Where two 20 mm painted steel tubes cross on a folding stand, they are held 18 mm apart, face to face, and turn about a 6 mm rivet through both. The gap is filled by two identical pieces, one riding on each tube, that meet at mid-gap and turn on each other through about 60 degrees. Together they should leave about 0.3 mm of play, keep the tubes from rocking and spare the paint. The joint gets wet and is within reach of hands. Annual need: 120,000.

The piece must stay with its tube and slide on its twin, so it has a saddle on one side and a flat face on the other. The saddle's bottom is 8.85 mm from the flat: two pieces take up 17.7 mm of the 18 mm gap.

Outside it is half a ball, 44 mm across, which gives a wide face against rocking and no sharp corners for hands. The sides rise 17 mm from the flat, so they hold the tube to a depth of about 8 mm. That is short of its middle, so the tube drops straight in.

It is moulded in PP and parted at the flat face. A solid half ball would sink and cool slowly, so it is cored from that face, where the twin hides the hollow. Walls of about 2.5 mm remain, with a boss round the 6.3 mm hole and a 1.6 mm cross rib set 0.5 mm below the face, so that it doesn't rub.

The part in CadQuery (millimetres):

```python
"""Pivot spacer. Half a ball: the flat face turns on its mate, the saddle holds the leg."""

import cadquery as cq

TUBE_D = 20
LEG_GAP = 18
RIVET_D, PLAY = 6, 0.3
SPACER_D, SPACER_H, SPACER_WALL, SPACER_RIB = 44, 17, 2.5, 1.6


def saddle(height, grow=0.0):
    """The room for a tube that lies along Y at this height, open upward."""
    r = TUBE_D / 2 + grow
    return (
        cq.Workplane("XZ")
        .center(0, height - grow + r)
        .circle(r)
        .extrude(SPACER_D, both=True)
    )


r, seat = SPACER_D / 2, (LEG_GAP - PLAY) / 2
core_h = SPACER_H - SPACER_WALL - 1

boss = cq.Workplane("XY").circle(RIVET_D / 2 + SPACER_WALL + 0.5).extrude(core_h, taper=-2)
rib = (
    cq.Workplane("XY")
    .workplane(offset=0.5)
    .rect(SPACER_RIB, SPACER_D)
    .extrude(seat, taper=-1)
)
core = (
    cq.Workplane("XY")
    .circle(r - SPACER_WALL)
    .extrude(core_h, taper=2)
    .cut(boss)
    .intersect(cq.Workplane("XY").sphere(r - SPACER_WALL))
    .cut(saddle(seat, SPACER_WALL))
    .cut(rib)
)

bore = cq.Workplane("XY").circle((RIVET_D + PLAY) / 2).extrude(SPACER_H, taper=-0.75)
spacer = (
    cq.Workplane("XY", origin=(0, 0, -0.5))
    .sphere(r)
    .intersect(cq.Workplane("XY").circle(SPACER_D).extrude(SPACER_H))
    .cut(saddle(seat))
    .cut(core)
    .cut(bore)
)

result = spacer
```
